Glass flasks of 250 ml stand in spring clamps on a shaking platform. Each clamp is a hard spring strip, 0.5 mm thick, held to the platform by one central M5 countersunk screw. The strip is too hard to be dimpled for the screw's head, so something must lie on it that takes the head and gives the glass a flat seat.

From the clamp's centre: the strip's hole is 5.5 mm across, its flat base has a radius of 30 mm, and the fingers begin to bend upward at 34 mm. The screw's head is 11.2 mm across and 3.1 mm high, with a 90° cone. The flask stands on a ring between 40 and 53 mm in diameter.

Staff push a flask in with about 32 N. Filled, it weighs 0.36 kg and is shaken sideways at 22 m/s². Everything is wiped with 70% ethanol. There are nine clamps in a machine and 400 machines a year, so 3,600 pieces.

This is a countersunk washer as wide as the flask's foot. I make it a disc of 58 mm diameter, so the whole 53 mm standing ring rests on it while the edge stays 5 mm inside the finger bends. It also spreads the screw's grip over the thin strip.

The thickness follows from the screw. In a 3 mm disc the head lies flush, and its cone has narrowed to 5.2 mm where it enters the strip's 5.5 mm hole. In a 2 mm disc the cone would still be 7.2 mm across there; it would jam on the strip and leave the disc loose.

The hole is 8 mm with a 90° countersink to 11.2 mm. That leaves a straight land of 1.4 mm below the cone. A 5.5 mm hole would leave only 0.15 mm, a sharp edge that the screw would crush.

The forces are small, 32 N down and 0.36 × 22 = 8 N sideways, so aluminium 5052-H32 is ample. The discs are laser-cut, countersunk, and tumbled to take off the burrs.

CAD program (build123d, mm):

```python
"""Small clamp floor."""

from build123d import *

BELOW = (Align.CENTER, Align.CENTER, Align.MAX)
TRAY_SINK = 11.2
SMALL = dict(fingers=4, w=15, t=0.5, r=2, base=30, girdle=2.5, wire=0.4, finger=[(0, 0), (35, 0), (46.5, 14), (34, 53), (40, 62)])
CLAMP_FLOOR, FLOOR_HOLE = 3, 8  # hard strip takes no dimple, so a countersunk disc keeps the screws below the glass


def clamp_floor(screws, base, **_):
    with BuildPart() as disc:
        Cylinder(base - 1, CLAMP_FLOOR, align=BELOW)
        with Locations(*screws):
            CounterSinkHole(FLOOR_HOLE / 2, TRAY_SINK / 2, counter_sink_angle=90)
    return disc.part


result = clamp_floor([(0, 0, 0)], **SMALL)
```
